Background: in an electric slide a hollow rod pushes a front plate. The plate has its own guide and shifts a little across the rod. This part closes the rod's front and is the face that the plate bears on.

Requirements, in mm from the rod's axis:
- Screws into the rod: M12 x 1, 13 deep. The rod is 15.95 across.
- The plate has an 8.5 hole in the middle and slides over this part by 0.5 up and down or 0.3 sideways.
- Two 3 mm pins in the plate, 8.5 above and below the axis, stand out 2.2. They must stop the rod from turning without hindering that shift.
- An M5 screw enters from the front by 8.5. It clamps a flanged bush, 7.5 across in the plate's hole, on this part. The plate lies free between the bush's flange and this part, with 0.04 of end play.
- Thrust 720 N both ways; torque 0.255 N m.
- Bare to shop air, 600 a year.

The plate needs a broad, flat face to slide on, wider than the rod itself. So this is a flanged plug: 22 across and 2.5 thick, with an M12 x 1 stem 11 long. It is turned from 303 stainless, which cuts well and needs no coating in the open.

Two slots, 3.6 wide, are milled through the flange from its rim to 6.4 from the axis. A 3 mm pin then has 0.3 on each side and 0.6 towards the axis, though the slots' round ends don't allow both in full at once. The pins are 17 apart, so 0.255 N m puts 15 N on each while the plate is centred. Once it has shifted sideways, one pin takes it all at 8.5 from the axis, which is still only 30 N.

Pushing, the plate bears on roughly 270 mm², or 2.7 MPa. Pulling goes through the M5 thread, which is tapped right through. The weakest section is the stem's relief, 10.6 across less the M5: 69 mm², or 10 MPa at 720 N.

The model, in FreeCAD:

```python
"""Rod end."""

import FreeCAD as App
import Part
from FreeCAD import Vector

EDGE = 0.3  # broken edges
MOUTH = 0.2  # chamfer of tapped and reamed holes
KEY_SLOT_W, KEY_SLOT_R = 3.6, 6.4  # in the rod end, for the two pins that keep the rod from turning
CENTRE_THREAD = 5
ROD_END_D, ROD_END_T, ROD_END_THREAD, ROD_END_THREAD_L = 22, 2.5, 12, 11
RELIEF_L, RELIEF_UNDER = 2, 1.4  # thread reliefs: length, and how far under the major diameter
THREAD_CHAMFER = 0.7


def half_section(*points):
    """The half section of a round piece, from its corners (x, diameter)."""
    corners = [Vector(x, d / 2, 0) for x, d in points]
    return Part.Face(Part.makePolygon(corners + corners[:1]))


def key_slot():
    """A slot with a round bottom, open to the rim."""
    r = KEY_SLOT_W / 2
    z = KEY_SLOT_R + r
    bottom = Part.Arc(Vector(0, -r, z), Vector(0, 0, KEY_SLOT_R), Vector(0, r, z)).toShape()
    sides = Part.makePolygon([Vector(0, r, z), Vector(0, r, ROD_END_D), Vector(0, -r, ROD_END_D), Vector(0, -r, z)])
    return Part.Face(Part.Wire([bottom] + sides.Edges)).extrude(Vector(ROD_END_T, 0, 0))


end, root = ROD_END_T + ROD_END_THREAD_L, ROD_END_THREAD - RELIEF_UNDER
plug = half_section((0, CENTRE_THREAD + 2 * MOUTH), (0, ROD_END_D - 2 * EDGE), (EDGE, ROD_END_D), (ROD_END_T - EDGE, ROD_END_D),
                    (ROD_END_T, ROD_END_D - 2 * EDGE), (ROD_END_T, root), (ROD_END_T + RELIEF_L, root),
                    (ROD_END_T + RELIEF_L, ROD_END_THREAD), (end - THREAD_CHAMFER, ROD_END_THREAD), (end, root),
                    (end, CENTRE_THREAD), (MOUTH, CENTRE_THREAD)).revolve(Vector(0, 0, 0), Vector(1, 0, 0), 360)
slot = key_slot()
plug = plug.cut([slot, slot.rotated(Vector(0, 0, 0), Vector(1, 0, 0), 180)])

result = plug
Part.show(result)
```
